A levelling foot's M16 stem rises into the hollow leg of a hosed-down food table, and the leg must stay shut to water. Taking the top of the foot's tapped plate as zero, the stem reaches 32 mm up when screwed right in; a 4 mm plate with a 22.3 mm hole lies on the tapped plate and carries the leg, 36 mm square inside, whose gas holes begin 56 mm up. The tapped plate must still seat flat, there is no load beyond a chance touch of the stem, and four per table make 600 a year.

A blind sleeve gives the stem its room and closes the leg for good. A soft plug could work loose where nobody can see it.

It is turned from 22 mm bright bar in 304: faced, drilled and parted off at 38 mm. The outside stays as drawn and drops into the 22.3 mm hole. The bore is 17.5 mm, which leaves 0.75 mm all round the stem, and the wall is 2.25 mm, enough to weld.

The mouth sits 2 mm above the tapped plate. The weld runs in that step, inside the hole, so no bead keeps the tapped plate from seating. The stem then enters by 30 mm at most, and the bore is 32 mm deep before the drill point. Behind the point 2.8 mm of metal remains. The top ends 40 mm up, well below the leg's gas holes.

The model, in FreeCAD:

```python
"""Stem cup. A blind sleeve, mouth down. Z = 0 is the mouth, 2 mm above the top of the tapped plate."""

import FreeCAD as App
import Part
from FreeCAD import Vector
from math import radians, tan

STEM_L = 50
NUT_H = 8
NUT_PLATE_T = 10
FOOT_TRAVEL = STEM_L - NUT_H - NUT_PLATE_T  # makes up for a floor that slopes 2 % along the table
CUP_D, CUP_L = 22, 38
CUP_BORE, CUP_DEPTH, DRILL_POINT = 17.5, FOOT_TRAVEL, 140

point = CUP_BORE / 2 / tan(radians(DRILL_POINT / 2))
bore = Part.makeCylinder(CUP_BORE / 2, CUP_DEPTH)
tip = Part.makeCone(CUP_BORE / 2, 0, point, Vector(0, 0, CUP_DEPTH))
cup = Part.makeCylinder(CUP_D / 2, CUP_L).cut(bore.fuse(tip))

result = cup
Part.show(result)
```
